An industrial robot stands on a welded steel pedestal. This piece joins the robot's base to the pedestal's legs.

Datum: centre of the robot's seat, 420 mm above the floor.
- Robot foot: 540 × 540 mm, with four M20 screws at (±230, ±230) that reach 25 mm below the seat.
- A round recess of Ø190 in the middle of the foot holds the sockets for cables and air, which come up from below.
- Legs: four square steel tubes of 150 mm, centred at (±130, ±200).
- Load: robot 580 kg, and an overturning moment of 13.5 kN·m at an emergency stop.
- Dry hall.

Make 120 a year.

A 25 mm S235 plate, 600 × 600 mm, does this without any machined block. It is laser cut, the four M20 holes are drilled and tapped, and it can be welded to the legs.

The thickness equals the reach of the screws, so all 25 mm of thread is used and no nuts are needed under the plate. The holes lie 15 mm clear of the legs' outer faces, so the tap runs through freely.

An emergency stop toward a corner loads one screw most: 13,500 / 0.65 = 20.8 kN. The lever to the leg's face is 25 mm. Over a strip 70 mm wide that gives 20,800 × 25 / 7,290 = 71 MPa, against a yield of 225 at this thickness.

The middle hole is Ø200, so every socket in the Ø190 recess stays reachable. The 600 mm width leaves 30 mm round the robot's foot, and at least 25 mm beyond the legs for a weld.

The part in CadQuery (millimetres):

```python
"""Pedestal top. Origin at the middle of its underside; the robot's seat is at z = 25."""

import cadquery as cq

BOTH = (-1, 1)


def corners(dx, dy):
    return [(i * dx, j * dy) for i in BOTH for j in BOTH]


ROBOT_BOLTS = corners(230, 230)
PEDESTAL_TOP = 600
PEDESTAL_THICK = 25

result = (
    cq.Workplane("XY")
    .rect(PEDESTAL_TOP, PEDESTAL_TOP)
    .extrude(PEDESTAL_THICK)
    .edges("|Z")
    .fillet(20)
    .cut(cq.Workplane("XY").circle(200 / 2).extrude(PEDESTAL_THICK))
    .cut(cq.Workplane("XY").pushPoints(ROBOT_BOLTS).circle(20 / 2).extrude(PEDESTAL_THICK))
)
```
